- Seals a cable hood against the flat top of a motor housing; oil mist and dust outside, IP65.
- Datum: centre of the housing's opening, with the shaft running fore and aft.
- Hood's foot: 29 mm across, 23 mm fore and aft, corners R2.5, front edge 16 mm ahead of the datum.
- A slot-shaped socket, 10.7 × 8.2 mm, rises through the joint at the datum.
- Two collars on the hood, 5 mm across and 1.2 mm high, stand 10 mm to either side and set the gap.
- A 4 mm hole in the housing, 10.5 mm ahead, must be closed as well.
- 20,000 a year.

The collars leave a 1.2 mm gap, so a 1.5 mm sheet is squeezed by 20%: firm contact without pushing the hood off its collars. NBR stands the oil.

The shape is flat, so it is cut from sheet on a steel-rule die. The outline follows the hood's foot. The middle opening is 11.1 × 8.6 mm, 0.2 mm clear of the socket all round, and the collar holes are 5.2 mm. That leaves about 1.9 mm of rubber on both sides of each collar, the narrowest places.

Ahead of the opening the sheet stays whole and covers the 4 mm hole, with 3.5 mm to spare at the front edge. No second seal is needed there.

CAD program (build123d, mm):

```python
"""Power outlet gasket.

x runs across, y rearward and z up from the middle of the front edge, on the underside;
the brief's datum, the centre of the housing's opening, lies at y = 16.
"""

from build123d import *

FRAME = 80
OUTLET_EDGE = 4.5
GASKET_T = 1.5
STOP_D = 5
GASKET_PLAY = 1.6
POWER_OUTLET = dict(width=29, length=23, nose=81, hole=97, slot=(9.5, 7), neck=3.2, seat=FRAME / 2)
CUT = Mode.SUBTRACT


def row(middle, pitch, count):
    return [middle + (k - (count - 1) / 2) * pitch for k in range(count)]


def outlet_screws(outlet):
    return row(0, outlet["width"] - 2 * OUTLET_EDGE, 2)


outlet = POWER_OUTLET

hole = outlet["hole"] - outlet["nose"]
with BuildPart() as gasket:
    with BuildSketch():
        with Locations((0, outlet["length"] / 2)):
            RectangleRounded(outlet["width"], outlet["length"], 2.5)
        with Locations((0, hole)):
            SlotOverall(*(size + GASKET_PLAY for size in outlet["slot"]), mode=CUT)
            with Locations(*[(x, 0) for x in outlet_screws(outlet)]):
                Circle(STOP_D / 2 + 0.1, mode=CUT)
    extrude(amount=GASKET_T)

result = gasket.part
```
